Fourteen needles in an analyzer's washer suck used reagent and detergent out of glass cuvettes, 7,000 needles a year. Each shares a 2.65 mm round bore in its holder with a 1 mm filling needle. From the top face of the carrier that bears the holder, the tip must reach 78 mm down and the upper end 26 mm up, where a vacuum tube joins it. The carrier is 8 mm thick. The cuvette is 5 x 4 mm inside, and at the end of each stroke a spring presses the tip on its floor with about 1.6 N.

The needle is a plain length of drawn capillary tube in stainless steel 304, cut to 104 mm and passivated, because it stands in detergent and reagent all its life.

Beside the filling needle the bore leaves 1.65 mm, so the outside is 1.6 mm. Side by side the two take 2.6 mm of the cuvette's 5 mm. A wall of 0.2 mm keeps the bore at 1.2 mm, or 1.13 mm² for the flow.

That thin wall is still stiff enough. Below the carrier 70 mm stand free, and such a tube buckles at π² x 193,000 x 0.22 / (4 x 70²) = 21 N, 13 times the spring's force. The upper end is square and the lower one slanted, without a flare or a bend, so sawing and deburring finish the shape. A square tip closes itself on the cuvette's floor: it has no opening left once it is down, and what still stands in the cuvette is cut off. So the lower end is cut at a slant of 20°, with the length still 104 mm to the point: that leaves 0.8 x tan 20° x π x 1.2 = 1.1 mm² open at the side, about as much as the bore. How much liquid still stays behind is to be tested.

The part in build123d (millimetres):

```python
"""Suction needle, upright: its tip is z = 0, and the carrier's top face is at z = 78."""

from functools import cache
from build123d import *

NEEDLE_TIP = 940
WASH_Z = 918
SLIDE_LOW = 27
SLIDE_STROKE = 55
CUT = Mode.SUBTRACT


def across(axis, a0, a1):
    return {"z": Plane.XY.offset(a0), "x": Plane.YZ.offset(a0), "y": Plane.XZ.offset(-a1)}[axis]


def rounds(d, a0, a1, at=((0, 0),), axis="z", mode=Mode.ADD):
    with BuildSketch(across(axis, a0, a1)) as plan:
        with Locations(*at):
            Circle(d / 2)
    extrude(plan.sketch, a1 - a0, mode=mode)


def holes(d, a0, a1, at=((0, 0),), axis="z"):
    rounds(d, a0, a1, at, axis, CUT)


@cache
def make_ring(outside, inside, high):
    """A plain tube that stands on z = 0."""
    with BuildPart() as part:
        rounds(outside, 0, high)
        holes(inside, 0, high)
    return part.part


CARRIER_T = 8
SUCTION_D = 1.6
NEEDLE_WALL = 0.2
TIP_SLANT = 20  # degrees from a square cut
NEEDLE_LONG = WASH_Z + SLIDE_LOW + SLIDE_STROKE + 10 + CARRIER_T - NEEDLE_TIP
NEEDLE_OVER = 26

# The slant keeps the tip open on a cuvette's floor. The tube starts 1 lower, and the cut leaves its point at z = 0
with BuildPart() as needle:
    add(Pos(0, 0, -1) * make_ring(SUCTION_D, SUCTION_D - 2 * NEEDLE_WALL, NEEDLE_LONG + NEEDLE_OVER + 1))
    split(bisect_by=Plane(Pos(-SUCTION_D / 2, 0, 0) * Rot(0, -TIP_SLANT, 0)), keep=Keep.TOP)

result = needle.part
```
